Behind a thruster's impeller the water still spins, clockwise seen from behind, 2.6 m/s at 26.5 mm radius with 5.6 m/s along the axis. This part straightens it and closes the flow behind the hub. z is zero at the shoulder in the tube where the part stops, and runs aft; the top is 90°, and angles run counter-clockwise seen from behind.

The tube's bore is 66 mm ahead of the shoulder and 63 mm behind, then a cone from z 10 to 44 mm at z 33. You slide in from the front. A keyway at 315° is 2.1 mm wide and reaches radius 33.95. M3 screws come through the wall at z −11.5, top and bottom, as far as radius 27.4. The impeller's 39 mm hub ends at z −15.5, its blades at z −20.

An 8.6 mm finger must not get past from behind, yet 6.6 mm debris must pass. Expect 30 N forward on the rear tip. Sea water; 300 a year.

Swirl over axial speed gives atan(2.6 / 5.6), about 25 degrees, so nine vanes start at 26 degrees and end along the axis. They join a rim of 65.6 mm to a tail cone that carries on the hub's 39 mm and tapers to 5 mm, well into the nozzle. Curved vanes between two closed surfaces would need a mould full of slides; at 300 a year I print it in PA12. The tail is hollow, with a 2.5 mm wall, and its open front lets the powder out.

The vanes alone leave openings a finger could enter. A thin ring midway between tail and nozzle halves them to about 7.2 mm, which still passes the debris.

The shoulder takes any push aft; the 30 N forward goes to the two screws. They need real threads, so two lugs, 7.6 mm across, hold metal inserts. A 1.7 mm key on the rim keeps the screw holes in line.

The model, in FreeCAD:

```python
"""Vane ring. z = 0 is its front end, 16.5 mm ahead of the tube's shoulder; z runs aft, and +y is the top.

Sizes that end in _X are stations along the tube, where the shoulder lies at 125.
"""

import math
import FreeCAD as App
import Part
from FreeCAD import Vector

EDGE = 0.3  # broken edges
LEAD_IN = 0.5  # chamfer of seats and spigots
BORE_D = 68
PUMP_D = 66
GUIDE_ANGLE, GUIDE_W, GUIDE_TO = 315, 2.1, BORE_D / 2 - 0.05  # a keyway along the tube's bore clocks the vane ring
CONE_TO_X = 158
CONE_BLEND = 25
EXIT_D = 44
THROAT_D, SHOULDER_X = 63, 125  # the vane ring stops on this shoulder
THROAT_FROM_X = 135  # the inner cone starts here
VANE_SCREW_X = 113.5
VANE_SCREW_ANGLES = (90, 270)
HUB_END_D = 39
VANE_RING_X = 108.5
RIM_D, RIM_NOSE_T, RIM_TAPER_L = PUMP_D - 0.4, 0.9, 6
RIM_KEY_W, RIM_KEY_L, RIM_KEY_TOP = GUIDE_W - 0.4, 12, GUIDE_TO - 0.4  # runs in the tube's keyway
VANES = 9
VANE_ANGLE, VANE_X, VANE_END_X = 26, 116, 143  # the angle is the swirl's, at the inlet edge
VANE_THICKNESS = (1, 1.8, 2, 1.9, 1.6, 1)  # at even steps from the inlet edge
VANE_TIP_GAP = 0.6  # to the nozzle's cone
GUARD_X, GUARD_T = 136, 1.2  # a ring halves the vanes' outlets, so that a child's finger of 8.6 mm can't enter
TAIL_X, TAIL_TAPER_X, TAIL_END_X, TAIL_BLEND, TAIL_TIP_D, TAIL_WALL = 112, 124, 162, 40, 5, 2.5
LUG_D, LUG_L, LUG_TOP = 7.6, 5.2, RIM_D / 2 - EDGE
INSERT_D = 4
ORIGIN, AXIS = Vector(0, 0, 0), Vector(0, 0, 1)


def half_section(*corners):
    """Half section of a round piece, through corners (radius, z); "C" or "R" and a size after a corner chamfer or round it."""
    points = [Vector(corner[0], 0, corner[1]) for corner in corners]
    bends = []  # start, end and edge of each corner
    for k, corner in enumerate(corners):
        point = points[k]
        if len(corner) == 2:
            bends.append((point, point, None))
            continue
        kind, size = corner[2:]
        back = (points[k - 1] - point).normalize()
        ahead = (points[(k + 1) % len(points)] - point).normalize()
        if kind == "C":
            start, stop = point + back * size, point + ahead * size
            edge = Part.LineSegment(start, stop).toShape()
        else:
            half = back.getAngle(ahead) / 2
            reach = size / math.tan(half)
            start, stop = point + back * reach, point + ahead * reach
            middle = point + (back + ahead).normalize() * (size / math.sin(half) - size)
            edge = Part.Arc(start, middle, stop).toShape()
        bends.append((start, stop, edge))
    edges = []
    for k, (start, stop, edge) in enumerate(bends):
        edges.append(Part.LineSegment(bends[k - 1][1], start).toShape())
        if edge:
            edges.append(edge)
    return Part.Face(Part.Wire(edges))


def guard_radius(x):
    """Midway between the tail cone and the nozzle's cone."""
    tail = HUB_END_D + (TAIL_TIP_D - HUB_END_D) * (x - TAIL_TAPER_X) / (TAIL_END_X - TAIL_TAPER_X)
    nozzle = THROAT_D + (EXIT_D - THROAT_D) * (x - THROAT_FROM_X) / (CONE_TO_X - THROAT_FROM_X)
    return (tail + nozzle) / 4


rim_l, bend, tail, taper, end, inlet, outlet, screw = (
    x - VANE_RING_X for x in (SHOULDER_X, THROAT_FROM_X, TAIL_X, TAIL_TAPER_X, TAIL_END_X, VANE_X, VANE_END_X, VANE_SCREW_X))
hub, room, tip = HUB_END_D / 2, HUB_END_D / 2 - TAIL_WALL, THROAT_D / 2 - VANE_TIP_GAP
lean = (outlet - inlet) * math.tan(math.radians(VANE_ANGLE)) / 3  # of the inlet edge, into the swirl
steps = len(VANE_THICKNESS) - 1
camber = [(lean * (1 - (1 - k / steps) ** 3), inlet + (outlet - inlet) * k / steps, thick / 2) for k, thick in enumerate(VANE_THICKNESS)]

back_points, front_points = ([Vector(x + side * half, 0, z) for x, z, half in camber] for side in (1, -1))
back, front = Part.BSplineCurve(), Part.BSplineCurve()
back.interpolate(back_points)
front.interpolate(front_points)
profile = Part.Wire([
    back.toShape(),
    Part.LineSegment(back_points[-1], front_points[-1]).toShape(),
    front.toShape(),
    Part.LineSegment(front_points[0], back_points[0]).toShape(),
])
vane = Part.makeLoft([profile, profile.translated(Vector(0, BORE_D / 2, 0))], True, True)
in_rim, in_hub = THROAT_D / 2 + RIM_NOSE_T / 2, hub - TAIL_WALL / 2
span = half_section((in_hub, tail), (in_rim, tail), (in_rim, rim_l - 1), (tip, rim_l + 1), (tip, bend, "R", CONE_BLEND),
                    (EXIT_D / 2 - VANE_TIP_GAP, CONE_TO_X - VANE_RING_X), (TAIL_TIP_D / 2 - TAIL_WALL / 2, end), (in_hub, taper, "R", TAIL_BLEND))
vane = vane.common(span.revolve(ORIGIN, AXIS, 360))
vanes = [vane.rotated(ORIGIN, AXIS, 360 / VANES * k) for k in range(VANES)]

rim = half_section((RIM_D / 2 - RIM_NOSE_T, 0), (RIM_D / 2, 0), (RIM_D / 2, rim_l, "C", LEAD_IN), (THROAT_D / 2, rim_l),
                   (THROAT_D / 2, RIM_TAPER_L)).revolve(ORIGIN, AXIS, 360)
tail_cone = half_section((room, tail), (hub, tail), (hub, taper, "R", TAIL_BLEND), (TAIL_TIP_D / 2, end, "R", TAIL_TIP_D / 2), (0, end),
                         (0, end - 3 * TAIL_WALL), (TAIL_TIP_D / 2, end - 3 * TAIL_WALL),
                         (room, taper, "R", TAIL_BLEND)).revolve(ORIGIN, AXIS, 360)

fore, aft, guard = guard_radius(GUARD_X), guard_radius(VANE_END_X), GUARD_X - VANE_RING_X
guard_ring = half_section((fore - GUARD_T / 2, guard, "R", EDGE), (fore + GUARD_T / 2, guard, "R", EDGE),
                          (aft + GUARD_T / 2, outlet), (aft - GUARD_T / 2, outlet)).revolve(ORIGIN, AXIS, 360)

key_r = RIM_KEY_W / 2
low, high = rim_l / 2 - RIM_KEY_L / 2 + key_r, rim_l / 2 + RIM_KEY_L / 2 - key_r
slot = Part.Wire([
    Part.LineSegment(Vector(LUG_TOP, key_r, low), Vector(LUG_TOP, key_r, high)).toShape(),
    Part.Arc(Vector(LUG_TOP, key_r, high), Vector(LUG_TOP, 0, high + key_r), Vector(LUG_TOP, -key_r, high)).toShape(),
    Part.LineSegment(Vector(LUG_TOP, -key_r, high), Vector(LUG_TOP, -key_r, low)).toShape(),
    Part.Arc(Vector(LUG_TOP, -key_r, low), Vector(LUG_TOP, 0, low - key_r), Vector(LUG_TOP, key_r, low)).toShape(),
])
key = Part.Face(slot).extrude(Vector(RIM_KEY_TOP - LUG_TOP, 0, 0)).rotated(ORIGIN, AXIS, GUIDE_ANGLE)

lug = Part.makeCylinder(LUG_D / 2, LUG_L, Vector(LUG_TOP - LUG_L, 0, screw), Vector(1, 0, 0))
hole = Part.makeCylinder(INSERT_D / 2, LUG_L + 2, Vector(RIM_D / 2 - LUG_L - 1, 0, screw), Vector(1, 0, 0))
lugs = [lug.rotated(ORIGIN, AXIS, angle) for angle in VANE_SCREW_ANGLES]

ring = rim.multiFuse([tail_cone] + vanes + [guard_ring, key] + lugs).removeSplitter()
for angle in VANE_SCREW_ANGLES:
    ring = ring.cut(hole.rotated(ORIGIN, AXIS, angle))

result = ring.removeSplitter()
Part.show(result)
```
